Please design the top panel of the robot's lid, 200 a year. It covers a raised hatch edge of 614 x 352 mm and carries the controls and the water swivel.

From the lid's centre, x rearward, y right:
- Swivel at (-209, 0): four M4 on a 70 mm circle, at 45 degrees to the axes, into a 90 x 160 mm backing plate below. A hose arm loads it with 22 N m.
- Button 19 mm at (-274, 137), gauge 32 mm at (-274, 81), aerial 6.35 mm at (-274, -137).
- Latch at (260, 26): 22 mm barrel with flats 20 mm apart, facing front and rear.

A rim hangs below the panel's edge. Its front face, which takes the hinges, must lie at x -325. Deck screws at y ±218, with 12 mm washers, must stay reachable. Sun, rain and hands.

The panel is flat 5052 sheet, laser-cut, so every opening comes in one pass and the rim can be welded underneath.

It is 650 x 388 mm. The length puts the front edge on the hinge face. The width ends at y 194, which leaves 18 mm beside the deck washers and overhangs the hatch edge by the same amount, so rain drips off outside it. The corners have 45 mm radii.

The hose arm's 22 N m goes through four 4.5 mm holes into the backing plate, which spreads it. With that help I take 3 mm sheet for the panel; how far it gives under the arm is to be tested.

The round openings are 0.3 mm over their fittings, so these centre themselves. The latch opening keeps the two flats, 20.3 mm apart, because a plain round hole would let the latch turn when its lever is worked.

The model, in CadQuery:

```python
"""Lid top."""

from math import cos, radians, sin
import cadquery as cq

CLEAR = {3: 3.4, 4: 4.5, 5: 5.5, 6: 6.6, 8: 9, 10: 10.5}  # clearance holes
LID_X = 325
LID_Y = 194
LID_R = 45
LID_T = 3
BUTTON_AT, GAUGE_AT, AERIAL_AT = (-274, 137), (-274, 81), (-274, -137)
BUTTON_D = 19
GAUGE_D = 32
AERIAL_D = 6.35
LATCH_X = 260
LATCH_Y = 26
LATCH_D = 22
LATCH_FLATS = 20
SWIVEL_X = -209
FLANGE_PCD = 70
FLANGE_TURN = 45
FLANGE_SCREWS = [(FLANGE_PCD / 2 * cos(radians(a)), FLANGE_PCD / 2 * sin(radians(a))) for a in range(FLANGE_TURN, 360, 90)]


def latch_section(play=0):
    """The latch's barrel, whose flats keep it from turning in the lid."""
    return (
        cq.Sketch()
        .circle((LATCH_D + play) / 2)
        .rect(LATCH_FLATS + play, 2 * LATCH_D, mode="i")
    )


top = cq.Workplane("XY").rect(2 * LID_X, 2 * LID_Y).extrude(LID_T).edges("|Z").fillet(LID_R)
for at, d in ((BUTTON_AT, BUTTON_D), (GAUGE_AT, GAUGE_D), (AERIAL_AT, AERIAL_D)):
    top = top.pushPoints([at]).circle(d / 2 + 0.15).cutBlind(LID_T)
top = top.cut(
    cq.Workplane("XY", origin=(LATCH_X, LATCH_Y, 0)).placeSketch(latch_section(0.3)).extrude(LID_T)
)
top = (
    top.pushPoints([(SWIVEL_X + x, y) for x, y in FLANGE_SCREWS])
    .circle(CLEAR[4] / 2)
    .cutBlind(LID_T)
)

result = top
```
